This is one of two flat walls in the welded steel pedestal of a palletizing robot. Heights are from the base plate's upper face, distances from the robot's vertical axis.

- It stands on the base plate and carries the top plate's underside at 539.5 mm.
- Its outer face is 290 mm from the axis.
- Curved walls 8 mm thick, with an inner radius of 334 mm, are welded to its side edges, 181 mm either side of its middle.
- Each curved wall has an opening 420 mm high, so this wall may have to work alone there.
- When the arm hits its end stop, the top plate pushes this wall sideways in its own plane with 21 kN.
- A name plate is screwed to the outside: four M4 at ±92 and ±62 mm round a point on the middle line, 430 mm up.
- 60 a year.

The side force governs. Over the 420 mm beside the openings the wall bends like a post held at both ends: 21 kN x 0.42 / 2 = 4.4 kN m. A plate 362 mm wide and 12.7 thick has a section modulus of 277,000 mm³, so the stress is 16 MPa. Mild steel S235 is plenty and welds easily.

The thickness is well above what strength needs. It gives the M4 screws a full thread and makes a stiff support for the top plate, which is machined after welding.

The shape is a plain rectangle, 362 x 539.5 mm, laser-cut. Its four M4 holes are too small to laser-cut well in this thickness, so they are drilled and tapped. The side edges stay square, because the curved walls meet them at an angle that leaves a natural groove for the weld.

The model, in FreeCAD:

```python
"""Pedestal front, drawn lying flat: y is the height above the base plate, and z = 0 is the inner face, 277.3 mm from the robot's axis."""

import FreeCAD as App
import Part
from FreeCAD import Vector

T13 = 12.7
T19 = 19.05
T25 = 25.4


def corners(x, y):
    return [(x, y), (-x, y), (-x, -y), (x, -y)]


SIDE_HALF = 181
PEDESTAL_TOP = 584
WALL_HIGH = PEDESTAL_TOP - T25 - T19
NAME_PLATE = (200, 140)
NAME_AT = 430
NAME_SCREWS = corners(NAME_PLATE[0] / 2 - 8, NAME_PLATE[1] / 2 - 8)


def make_pedestal_front():
    plate = Part.makeBox(2 * SIDE_HALF, WALL_HIGH, T13, Vector(-SIDE_HALF, 0, 0))
    holes = [Part.makeCylinder(4 / 2, T13, Vector(x, NAME_AT + y, 0)) for x, y in NAME_SCREWS]
    return plate.cut(holes)


result = make_pedestal_front()
Part.show(result)
```
